- Outermost of five planks in a solid-wood tabletop, one at each long side; 240 a year.
- Datum: plank centre, underside; x outward.
- Next plank: joint at x = -75, with four No. 20 biscuits (56 x 23 x 4) at mid-thickness, y = ±200 and ±600.
- End boards, 45 thick, faces at y = ±705: a groove 15.2 wide and deep at mid-thickness, and a mortise centred on x = 0, 41 deep and 84 wide between its rounded ends. A 10 mm peg stands 20 mm in.
- The end boards are fixed at the table's middle. With the seasons, this plank must slide 5 mm either way along them.
- Frame fixings: 5 mm screws from below, 27 mm into the plank, at x = -31, y = 0 and ±405.
- Load: 1,000 N at the outer edge of an end board, 100 mm beyond the joint.
- Forearms rest on the outer edge.

The end boards must hold this plank flat while letting it slide sideways. It is oak, 150 x 1,410 x 45 mm, with its grain along the table, so nearly all its movement is across the width.

Each end has a 15 mm tongue, a third of the thickness, over the full width. From it a tenon 60 mm wide reaches 40 mm in. The mortise leaves the tenon room to slide, and the peg hole is a slot 20 mm long, giving a 10 mm peg its 5 mm either way. The tenon's root corners have a 7 mm radius.

If this one tenon took the whole end load at its slot, 1,000 x 80 / 1,500 gives 53 MPa; oak breaks near 90 MPa.

Biscuit slots are cut on the inner edge only. The screw pilots are 28 mm deep, so 17 mm of wood covers them. The outer edges are rounded 5 mm for forearms. Sawing, routing and drilling do it all.

The model, in CadQuery:

```python
"""Edge plank."""

import cadquery as cq

SIDES = (-1, 1)
TOP_L, TOP_W, TOP_T = 1610, 750, 45
TOP_EDGE_R = 5
BREADBOARD_W, TONGUE = 100, 15
PLANK_L = TOP_L - 2 * BREADBOARD_W
PLANK_W = TOP_W / 5
PLANK_XS = [n * PLANK_W for n in range(-2, 3)]
MOVEMENT = 5  # each edge of the top may swell or shrink so far
PLANK_TENON_W, PLANK_TENON_R = 60, 7
BISCUIT_T = 4
BISCUIT_SAW_D, BISCUIT_SLOT, BISCUIT_YS = 100, 12, (-600, -200, 200, 600)
LEG_X = 285
LEG_Y = 635
BLOCK = 75
SIDE_SPAN = 2 * LEG_Y - BLOCK
APRON_SETBACK = 7.5
APRON_T = 25
APRON_OFFSET = BLOCK / 2 - APRON_SETBACK - APRON_T / 2
INSIDE_X = LEG_X + APRON_OFFSET - APRON_T / 2
CROSS_Y = 200
END_PLAY = 1  # of parts in the frame below the top
TENON_L = 40
PEG_D = 10
PEG_INSET = 20
TOP_SCREW = (5, 45)
PILOT = 0.7
TIP_ROOM = 1
RUNNER_L = SIDE_SPAN / 2 - CROSS_Y - APRON_T / 2 - END_PLAY
RUNNER_Y = (RUNNER_L + END_PLAY - SIDE_SPAN) / 2
SLOT_DEPTH = 12
SIDE_SLOTS = (RUNNER_Y, 0, -RUNNER_Y)
BUTTON_T = 18
BUTTON_HOLE = 28
BUTTON_IN = SLOT_DEPTH - MOVEMENT
BUTTON_REACH = BUTTON_HOLE - BUTTON_IN
EDGE_PILOTS = [(INSIDE_X - BUTTON_REACH - PLANK_XS[-1], y) for y in SIDE_SLOTS]
TOP_PILOT_DEPTH = TOP_SCREW[1] - BUTTON_T + TIP_ROOM


def plank(jointed_sides, pilots, slotted):
    """Along y, underside at z = 0. Slotted peg holes let it move along the breadboard ends."""
    middle = cq.Workplane("XY", origin=(0, 0, TOP_T / 2))
    tongues = (
        middle.box(PLANK_W, PLANK_L + 2 * TONGUE, TONGUE)
        .union(middle.box(PLANK_TENON_W, PLANK_L + 2 * TENON_L, TONGUE))
        .edges("|Z")
        .sort(lambda e: e.Center().Length)[:4]
        .fillet(PLANK_TENON_R)
    )
    pegs = middle.pushPoints([(0, end * (PLANK_L / 2 + PEG_INSET)) for end in SIDES])
    if slotted:
        pegs = pegs.slot2D(2 * MOVEMENT + PEG_D, PEG_D)
    else:
        pegs = pegs.circle(PEG_D / 2)
    tongues = tongues.cut(pegs.extrude(TONGUE, both=True))

    biscuits = (
        middle.pushPoints(
            [
                (side * ((PLANK_W + BISCUIT_SAW_D) / 2 - BISCUIT_SLOT), y)
                for side in jointed_sides
                for y in BISCUIT_YS
            ]
        )
        .circle(BISCUIT_SAW_D / 2)
        .extrude(BISCUIT_T / 2, both=True)
    )
    pilot_holes = (
        cq.Workplane("XY")
        .pushPoints(pilots)
        .circle(PILOT * TOP_SCREW[0] / 2)
        .extrude(TOP_PILOT_DEPTH)
    )
    return (
        cq.Workplane("XY")
        .box(PLANK_W, PLANK_L, TOP_T, centered=(True, True, False))
        .union(tongues)
        .cut(biscuits)
        .cut(pilot_holes)
    )


board = plank([-1], EDGE_PILOTS, slotted=True)
result = board.faces("<Z or >Z").edges(">X").fillet(TOP_EDGE_R)
```
